Two red LED displays show the settings of a rack-mounted RF matching box through openings in its aluminium front panel. The openings need a see-through cover that improves contrast and hides the circuit board behind.

Positions are from the midpoint between the openings, seen from the front.
- Openings: two, each 77 mm wide and 39.5 mm high, with centres 30 mm above and below.
- The cover lies on the panel's flat back. Nothing may show or stand out at the front.
- Four studs for the board rise from the panel's back on an 88 × 90 mm grid (width × height). They are 5 mm thick, with a 6.5 mm flange at the root.
- The displays' faces are 8 mm behind the panel's back.
- A bracket limits the room to 55 mm on the left, and the case floor's folded edge to 54 mm below.
- Digits 14.2 mm high must be legible at 2 m in a lit room.
- Room air of 10 to 40 °C.
- Yearly need: 200.

One sheet of smoked acrylic, 3 mm thick, covers both openings. Room light crosses the tint twice on its way to the board and back, while the displays' light crosses it once. The digits therefore stand out and the board stays dark. Laser cutting needs no tool for 200 pieces a year.

The sheet is 104 × 106 mm. That leaves 13.5 mm beside the openings on each side, hidden by the panel, for elastic transfer tape. No screw shows at the front. The displays stay 5 mm behind the sheet.

The board's studs pass through four 7.5 mm holes, with 0.5 mm of play all round their 6.5 mm flanges. The play is for expansion: over 90 mm and 30 K, acrylic grows about 90 × 30 × 0.000047 = 0.13 mm more than the aluminium panel. The holes begin 1.75 mm outside the openings' sides, so they cannot be seen from straight ahead, and 4.25 mm of acrylic remains between each hole and the edge.

The part in CadQuery (millimetres):

```python
"""Window filter."""

import cadquery as cq

BOARD_R = 2
BOARD_GRID = (88, 90)
FILTER_W = 104
FILTER_H = 106
FILTER_T = 3
FILTER_HOLE = 7.5

w = FILTER_W
h = FILTER_H
t = FILTER_T
hole = FILTER_HOLE

plate = (
    cq.Workplane("XY")
    .rect(w, h)
    .extrude(t)
    .edges("|Z")
    .fillet(BOARD_R)
    .faces(">Z")
    .workplane(origin=(0, 0, t))
    .rarray(*BOARD_GRID, 2, 2)
    .hole(hole)
)

result = plate
```
